- Cylinder of a jack's hand pump, and the post on which its lever swivels.
- Heights are from the floor of the port it screws into.
- Port: M22×1, mouth at 11.5 mm. A copper ring, 14.2 × 20 × 1.5 mm, lies on its floor.
- Plunger: 10.96 mm diameter with a rubber seal near its end. The end travels from 0 to 18.5 mm; at the bottom its wide head comes down to 66.4 mm.
- Swivel collar: 22 mm bore, 15 mm thick, underside at 23.5 mm, turned by hand. An M20×1 ring, 7 mm thick, holds it down.
- Loads: oil to 67 MPa, and 6 kN pulling the collar up, 29.5 mm off the axis.
- Workshop dirt; 3,000 a year.

One turned piece of tempered 42CrMo4 does both jobs. An 11 mm bore runs right through, with a 15 degree lead-in at the top for the plunger's seal.

The barrel must seal on the copper ring and nowhere else, so its 30 mm flange stops 1 mm above the port's mouth. Two flats, 27 mm across, take the spanner.

Above the flange, a 21.92 mm journal is 15.2 mm long. The retaining ring tightens against its shoulder and leaves the collar 0.2 mm free to turn.

The top is at 60.5 mm, 5.9 mm below the plunger's head at its lowest. At the top of the stroke, 42 mm of plunger is still in the bore.

Hoop stress is about 121 MPa at the lower thread relief. The collar's offset pull bends the upper one by at most 177 N·m / 544 mm³ = 325 MPa, plus 35 MPa of tension, which tempered 42CrMo4 carries.

The model, in FreeCAD:

```python
"""Pump barrel.

z = 0 is the flange's underside, 12.5 mm above the port's floor.
PLATE_T (the port's mouth), PUMP_FLOOR and FLANGE_Z are heights from the underside of the jack's base.
"""

import FreeCAD as App
import Part
from FreeCAD import Vector
from math import radians, tan

EDGE = 0.5  # usual chamfer
PLATE_T = 25
PUMP_FLOOR = 13.5
PUMP_M = 22
RELIEF_W = 1.5
RELIEF = 1.5
LEAD, LEAD_ANGLE = 0.5, 15  # lead-in for a seal: a side, degrees
LEAD_SLOPE = tan(radians(LEAD_ANGLE))
GASKET_T = 1.5
BARREL_NOSE = 1.5
FLANGE_Z, FLANGE_D, FLANGE_T, BARREL_D, BARREL_L = PLATE_T + 1, 30, 11, 18.8, 48
BARREL_SPIGOT, JOURNAL_D, JOURNAL_PLAY, COLLAR_PLAY, RING_M = FLANGE_Z - PUMP_FLOOR - GASKET_T, 22, 0.08, 0.2, 20
FLATS = 27  # for the spanner that tightens the barrel on its gasket
COLLAR_T = 15
JOURNAL_TOP = FLANGE_T + COLLAR_T + COLLAR_PLAY
RING_T = 7
THREAD_TOP, THREAD_LEAD = JOURNAL_TOP + RING_T + 0.5, (RING_M - BARREL_D) / 2
PLUNGER_D = 11

# half section: (radius, z)
profile = [
    # spigot, with its thread and relief
    (PLUNGER_D / 2 + EDGE, -BARREL_SPIGOT),
    ((PUMP_M - RELIEF) / 2, -BARREL_SPIGOT),
    ((PUMP_M - RELIEF) / 2, BARREL_NOSE - BARREL_SPIGOT),
    (PUMP_M / 2, BARREL_NOSE - BARREL_SPIGOT + RELIEF / 2),
    (PUMP_M / 2, -RELIEF_W),
    ((PUMP_M - RELIEF) / 2, -RELIEF_W),
    ((PUMP_M - RELIEF) / 2, 0),
    # flange
    (FLANGE_D / 2 - EDGE, 0),
    (FLANGE_D / 2, EDGE),
    (FLANGE_D / 2, FLANGE_T - EDGE),
    (FLANGE_D / 2 - EDGE, FLANGE_T),
    # journal
    ((JOURNAL_D - JOURNAL_PLAY) / 2, FLANGE_T),
    ((JOURNAL_D - JOURNAL_PLAY) / 2, JOURNAL_TOP),
    # relief and ring thread
    ((RING_M - RELIEF) / 2, JOURNAL_TOP),
    ((RING_M - RELIEF) / 2, JOURNAL_TOP + RELIEF_W),
    (RING_M / 2, JOURNAL_TOP + RELIEF_W),
    (RING_M / 2, THREAD_TOP - THREAD_LEAD),
    (BARREL_D / 2, THREAD_TOP),
    # barrel end
    (BARREL_D / 2, BARREL_L - EDGE),
    (BARREL_D / 2 - EDGE, BARREL_L),
    # plunger bore, with the lead-in at its top
    (PLUNGER_D / 2 + LEAD, BARREL_L),
    (PLUNGER_D / 2, BARREL_L - LEAD / LEAD_SLOPE),
    (PLUNGER_D / 2, -BARREL_SPIGOT + EDGE),
]

points = [Vector(r, 0, z) for r, z in profile]
section = Part.Face(Part.makePolygon(points + points[:1]))
barrel = section.revolve(Vector(0, 0, 0), Vector(0, 0, 1), 360)
barrel = barrel.common(
    Part.makeBox(FLATS, 2 * FLANGE_D, 3 * BARREL_L, Vector(-FLATS / 2, -FLANGE_D, -BARREL_L))
)

result = barrel
Part.show(result)
```
